This is the outer of two plates that form the left track frame of a 99 kg loaded robot. Please give x along the hull and z above ground.

Six 8 mm axles pass through it at (-208, 32), (-80, 32), (48, 32), (176, 32), (-259, 99) and (-46, 111). Their 12 mm collars set the gap to the inner plate, which locates them. An M8 tie bolt into the inner plate sits at (4, 98).

Two M8 bolts in the hull, at (-160, 76) and (95, 76), clamp the frame at 15 N m through 15 mm hardened washers. Round each of them and the tie bolt, an 18 mm sleeve between the plates holds them 18 mm apart. The frame must slide at least 15 mm each way past the two hull bolts to tension the belt, then hold about 1 kN.

There is 9 mm between the axle collars and the 50 mm wheel discs outside. The belt's bars reach 5 mm inside the wheels' treads. One wheel station may take 486 N. Mud, water, 200 a year.

Sliding and clamping settle this plate. I use 8 mm 6061-T6, which leaves 1 mm to the wheels. The outline and holes are laser-cut, then the slots' steps and the tie bolt's counterbore are milled in one set-up, and the plate is anodised.

Each slot is 8.4 mm wide with 40 mm between its end centres, so the frame moves 20 mm each way. A 16 mm step, 5 mm deep, takes the washer and leaves a 3 mm ledge. The narrow slot matters: at 15 N m the bolt presses with about 9.4 kN on the 58 mm² of ledge under the washer, or 160 MPa, which the alloy stands with the sleeve behind the ledge. Two bolts hold about 2.8 kN at a friction of 0.15.

The axle holes are 8.3 mm, because the inner plate already locates the axles and this one is clamped where it finds them. Each axle sits in a lobe of 10 mm radius, well inside the belt's bars. A 12 mm hole low down was meant for drainage, but the gap between the plates is open below and drains without it, so the hole can be left out.

The model, in build123d:

```python
"""Left plate. The outer plate of a track frame. Its stepped slots let the frame slide forward to tension the belt.
Here x runs along the hull with the front at -x, y is the height above ground, and z points outward from the plate's inner face."""

from math import atan2, cos, degrees, hypot, radians, sin
from build123d import *

CLEAR = {2: 2.4, 2.5: 2.9, 3: 3.4, 4: 4.5, 5: 5.5, 6: 6.6, 8: 9}
BEARINGS = {"684": (4, 9, 4, 5.6), "698": (8, 19, 6, 11.5), "608": (8, 22, 7, 12.5),  # bore, outside, width, inner ring
            "6801": (12, 21, 5, 14.9), "6802": (15, 24, 5, 17.9), "6814": (70, 90, 10, 78)}
BAND_T = 4.5
TREAD_H = 2.5
WHEEL_D = 50
WHEEL_Z, WHEEL_X, WHEEL_PITCH = WHEEL_D / 2 + BAND_T + TREAD_H, -208, 128
ROAD_WHEELS = [(WHEEL_X + k * WHEEL_PITCH, WHEEL_Z) for k in range(4)]
IDLER = (-259, 99)
ROLLER = (-46, 111)
STATIONS = [*ROAD_WHEELS, IDLER, ROLLER]
PLATE_T = 8
PLATE_BOTTOM = 35
PLATE_TOP = 109
LOBE_R = 10
PLATE_SHOULDER_X, PLATE_TAIL = 78, (186, 53)
SLOT_X, SLOT_Z, SLOT_TRAVEL, SLOT_W, SLOT_DEPTH = (-160, 95), 76, 40, 16, 5
SLOT_THROAT = 8.4  # ISO 273 fine, so that washer and sleeve bear on all the metal they can
TIE_AT, TIE_BORE, TIE_DEPTH, DRAIN_AT, DRAIN_D = (4, 98), 17, 4, (-29, 46), 12
AXLE_D = BEARINGS["698"][0]
AXLE_CLEAR = AXLE_D + 0.3  # the inner plate locates the axles, and the outer one is clamped where it finds them


def polar(r, angle, about=(0, 0)):
    return about[0] + r * cos(radians(angle)), about[1] + r * sin(radians(angle))


def bearing_to(a, b):
    return degrees(atan2(b[1] - a[1], b[0] - a[0]))


def corners(builder, *points):
    return [v for v in builder.vertices() if any(hypot(v.X - x, v.Y - y) < 1e-3 for x, y in points)]


def plate_outline(axle_hole):
    """The wheels' axles sit in lobes that the wheels hide"""
    front = bearing_to(IDLER, ROAD_WHEELS[0]) - 90
    with BuildSketch() as outline:
        Polygon((IDLER[0], PLATE_TOP), polar(LOBE_R, front, IDLER), polar(LOBE_R, front, ROAD_WHEELS[0]), (WHEEL_X, WHEEL_Z), (WHEEL_X, PLATE_BOTTOM),
                (PLATE_TAIL[0], PLATE_BOTTOM), PLATE_TAIL, (PLATE_SHOULDER_X, PLATE_TOP), align=None)
        with Locations((PLATE_TAIL[0], WHEEL_Z)):
            Rectangle(LOBE_R, LOBE_R, align=(Align.MAX, Align.MIN))
        with Locations(STATIONS):
            Circle(LOBE_R)
        roots = [v for v in outline.vertices() if min(abs(v.Y - PLATE_BOTTOM), abs(v.Y - PLATE_TOP)) < 1e-3 and WHEEL_X < v.X < PLATE_TAIL[0] - 1]
        fillet(roots + corners(outline, PLATE_TAIL), 4)
        with Locations(STATIONS):
            Circle(axle_hole / 2, mode=Mode.SUBTRACT)
        with Locations([(x, SLOT_Z) for x in SLOT_X]):
            SlotCenterToCenter(SLOT_TRAVEL, SLOT_THROAT, mode=Mode.SUBTRACT)
    return outline.sketch


with BuildPart() as p:
    extrude(plate_outline(AXLE_CLEAR), amount=PLATE_T, dir=(0, 0, 1))
    with BuildSketch(Plane.XY.offset(PLATE_T)):
        with Locations([(x, SLOT_Z) for x in SLOT_X]):
            SlotCenterToCenter(SLOT_TRAVEL, SLOT_W)
    extrude(amount=-SLOT_DEPTH, mode=Mode.SUBTRACT)
    with Locations((*TIE_AT, PLATE_T)):
        CounterBoreHole(CLEAR[8] / 2, TIE_BORE / 2, TIE_DEPTH)
    with Locations(DRAIN_AT):
        Hole(DRAIN_D / 2)

result = p.part
```
